Please design the piece that leads air from a guard grille into the eye of a fan wheel, in a filter unit for cleanroom ceilings. It carries 0.30 m³/s, and as little as possible may leak back round the wheel's neck.

Take the underside of the deck that holds the grille as datum, and the wheel's axis as centre. The deck is flat 1 mm sheet; its grille is 315 mm across, with plain sheet round it. The wheel's neck has a bore of 250 mm. Its edge lies 89 mm below the datum, and the bore runs straight for 8.5 mm before it flares. The wheel turns at 1300 rpm and may sit 1 mm off centre.

Air outside the part is at up to 300 Pa, 40 °C and 80% humidity. Nothing may shed into the stream. We build 3,000 a year, without press tools.

Leakage and contact pull against each other at the wheel's neck. A throat of 242 mm with a 1 mm wall is 244 mm outside, which leaves (250 - 244)/2 = 3 mm all round, or 2 mm with the wheel 1 mm off centre. The ring is 95 mm long, so it dips 95 - 89 = 6 mm into the neck and ends 2.5 mm before the flare.

At the top the air turns in over a radius of 36 mm. A sharp edge would make it break away and narrow the stream. The curve starts at 314 mm across, just inside the grille's edge.

The ring is spun from aluminium 3003-H14 over a mandrel, which spares a press tool. This alloy is ductile enough for the shape and needs no paint. A flat flange 365 mm across lies against the deck. Its six 3.4 mm rivet holes on a 345 mm circle are drilled after spinning.

The part in build123d (millimetres):

```python
"""Inlet ring. Z points up along the wheel's axis from the ring's lower edge; the deck's underside is at z = 95."""

from build123d import *

T = 1
RIVET_HOLE = 3.4
L = 1175
REACH = 120  # from the grille to blades and rotor: ISO 13857 for square holes of 20
RING_PCD = 345
RING_D, RING_THROAT, RING_R = 365, 242, 35
SHROUD_H = 30
OVERLAP = 6
RING_H = REACH - T - SHROUD_H + OVERLAP
RING_HOLES = PolarLocations(RING_PCD / 2, 6, 30).locations


def bent_section(corners, t, radius):
    with BuildSketch() as section:
        with BuildLine():
            Polyline(*corners)
            offset(amount=t, side=Side.LEFT, kind=Kind.INTERSECTION)
        make_face()
        for corner in corners[1:-1]:
            fillet(section.vertices().sort_by_distance(corner)[1], radius)
            fillet(section.vertices().sort_by_distance(corner)[0], radius + t)
    return section.sketch


def pierce(plane, places, d):
    """Round holes through all, square to the plane, in the piece being built."""
    with BuildSketch(plane) as holes:
        with Locations(*places):
            Circle(d / 2)
    extrude(holes.sketch, amount=L, both=True, mode=Mode.SUBTRACT)


with BuildPart() as ring:
    with BuildSketch(Plane.XZ):
        add(bent_section([(RING_D / 2, RING_H), (RING_THROAT / 2, RING_H), (RING_THROAT / 2, 0)], T, RING_R))
    revolve(axis=Axis.Z)
    pierce(Plane.XY, RING_HOLES, RIVET_HOLE)

result = ring.part
```
